The front caster of a floor robot swivels on this upright pin. Heights are from the floor. The pin is pressed from below into a 3.96 mm hole in the caster's plastic fork, which runs from 21.2 mm to 26.2 mm. Above that it passes through a 0.8 mm thrust washer of 4.3 mm bore and turns in a plain plastic bush, from 27 to 41 mm, whose bore tapers upward from 4.38 to 4.09 mm, and a DIN 6799 clip of size 3.2 keeps it there. A circuit board begins at 44 mm. Below the fork, a 20 mm roller turns about an axis 8 mm behind the pin and 10 mm up. Allow for 20 N upward and 20 N sideways at the floor, with damp and hair about. Volume is 200,000 a year.

A headed pin suits the job: the head stops it against the fork, and cold heading forms it from wire with little waste; only the clip's groove is cut afterwards. C10C heads easily, and nickel plating guards it from damp mop floors.

The shank is 4 mm, which gives a 0.04 mm press in the fork and 0.38 mm of play at the bottom of the bush, 0.09 mm at its top. Where it leaves the fork it sees at most 20 × 26 + 20 × 8 = 680 N mm; over 6.3 mm³ that is 108 MPa, low for this steel.

The head is 6.4 mm across and only 1.5 mm high, so it stays nearly 1 mm clear of the roller. The clip's groove, 3.2 mm across and 0.65 mm wide, starts 0.1 mm above the bush, where the pin carries no bending. The shank is 22 mm long and ends at 43.2 mm, under the board.

The model, in build123d:

```python
"""Caster stem. z = 0 is the head's upper face, 21.2 mm above the floor; the robot's nose points to -y."""

import math
from build123d import *

STEM_D = 4
STEM_Z = 21.2
BUSH_Z = (27, 41)


def polar(angle, r, about=(0, 0)):
    return (about[0] + r * math.cos(math.radians(angle)), about[1] + r * math.sin(math.radians(angle)))


def rim(angle, r):
    """The point at r, so many degrees from the nose toward the robot's left."""
    return polar(angle - 90, r)


def poly(*points, r=0):
    with BuildSketch() as sketch:
        clockwise = sum((b[0] - a[0]) * (b[1] + a[1]) for a, b in zip(points, points[1:] + points[:1])) > 0
        Polygon(*(points[::-1] if clockwise else points), align=None)
        if r:
            fillet(sketch.vertices(), r)
    return sketch.sketch


def turned(profile, at=(0, 0), span=(180, 540), mode=Mode.ADD):
    """Revolves a profile (r, z) about an upright axis, between two angles from the nose."""
    start = Plane((*at, 0), (*rim(span[0], 1), 0), (*rim(span[0] - 90, 1), 0))
    revolve(start * (poly(*profile) if isinstance(profile, list) else profile), Axis((*at, 0), (0, 0, 1)), span[1] - span[0], mode=mode)


def lathed(profile):
    with BuildPart() as part:
        turned(profile)
    return part.part


STEM_GROOVE, STEM_L, STEM_HEAD = BUSH_Z[1] + 0.1 - STEM_Z, 22, (6.4, 1.5)

r, (head, high) = STEM_D / 2, STEM_HEAD

result = lathed([(0, -high), (head / 2 - 0.3, -high), (head / 2, 0.3 - high), (head / 2, 0), (r, 0), (r, STEM_GROOVE), (1.6, STEM_GROOVE),
               (1.6, STEM_GROOVE + 0.65), (r, STEM_GROOVE + 0.65), (r, STEM_L - 0.3), (r - 0.3, STEM_L), (0, STEM_L)])
```
